A robot arm on a self-driving vehicle needs a solid seat on the chassis. It rests on two lengthwise steel box beams of a welded frame, each 40 mm wide, centred 120 mm either side of the middle. A machined plate bolts down on it with four M12 screws at (±118, ±148) mm, which reach 18 mm into the seat, and is located by 8 mm dowels at (80, 150) and (-80, -150), x across and y to the rear. The arm's axis is at (0, 40), and its cables come up there with their plugs. Brake stops lean on the seat with up to 1,060 N m and twist it with 410 N m. There is room for 190 mm to each side, 178 mm ahead and 200 mm behind. Sixty a year.

The M12 screws land right above the beams, so they can't have nuts, and the plate must hold their whole thread. At 25 mm thick it takes the 18 mm of screw and keeps the tips clear of the beams. That is 1.5 diameters of thread, for a pull of 1,060 / (2 × 0.236) = 2.2 kN a screw when the arm leans to the side, and about 2.9 kN on the worst screw when it leans over a corner.

I use S235, because it is welded to steel beams, and laser-cut it, which a powerful machine can still do at this thickness. The outline is 290 x 350 mm with 40 mm corners, so it covers both beams, whose outer faces are 280 mm apart.

A 140 mm hole on the arm's axis passes the cables and plugs, and stays 30 mm clear of each beam's inner face. The dowel holes are blind, reamed 14 mm deep. The threads are tapped right through.

CAD program (CadQuery, mm):

```python
"""Pedestal plate."""

import math
import cadquery as cq


def tan(angle):
    return math.tan(math.radians(angle))


def both_sides(points):
    return [(side * x, y) for x, y in points for side in (1, -1)]


PEDESTAL_W, PEDESTAL_L, PEDESTAL_R, PEDESTAL_T, PEDESTAL_Y = 290, 350, 40, 25, 450
ARM_Y = 490
PEDESTAL_DOWELS = [(80, 150), (-80, -150)]
DOWEL_D = 8
DOWEL_SEAT = 14
PEDESTAL_HOLE = 140
PEDESTAL_BOLTS = both_sides([(PEDESTAL_W / 2 - 27, way * (PEDESTAL_L / 2 - 27)) for way in (1, -1)])


def jig_reamed(d, depth):
    """Blind H7 holes, reamed to the drill's point."""
    return (
        cq.Workplane("XZ")
        .polyline([(0, 0), (d / 2, 0), (d / 2, -depth), (0, -depth - d / 2 * tan(31))])
        .close()
        .revolve(360, (0, 0), (0, 1))
    )


def pedestal_blank():
    return (
        cq.Workplane("XY")
        .rect(PEDESTAL_W, PEDESTAL_L)
        .extrude(PEDESTAL_T)
        .edges("|Z")
        .fillet(PEDESTAL_R)
        .faces(">Z")
        .workplane(origin=(0, 0, 0))
        .pushPoints([(0, ARM_Y - PEDESTAL_Y)])
        .hole(PEDESTAL_HOLE)
    )


plate = (
    pedestal_blank()
    .faces(">Z")
    .workplane(origin=(0, 0, 0))
    .pushPoints(PEDESTAL_BOLTS)
    .hole(12)  # M12
)
for x, y in PEDESTAL_DOWELS:
    plate = plate.cut(jig_reamed(DOWEL_D, DOWEL_SEAT).translate((x, y, PEDESTAL_T)))

result = plate
```
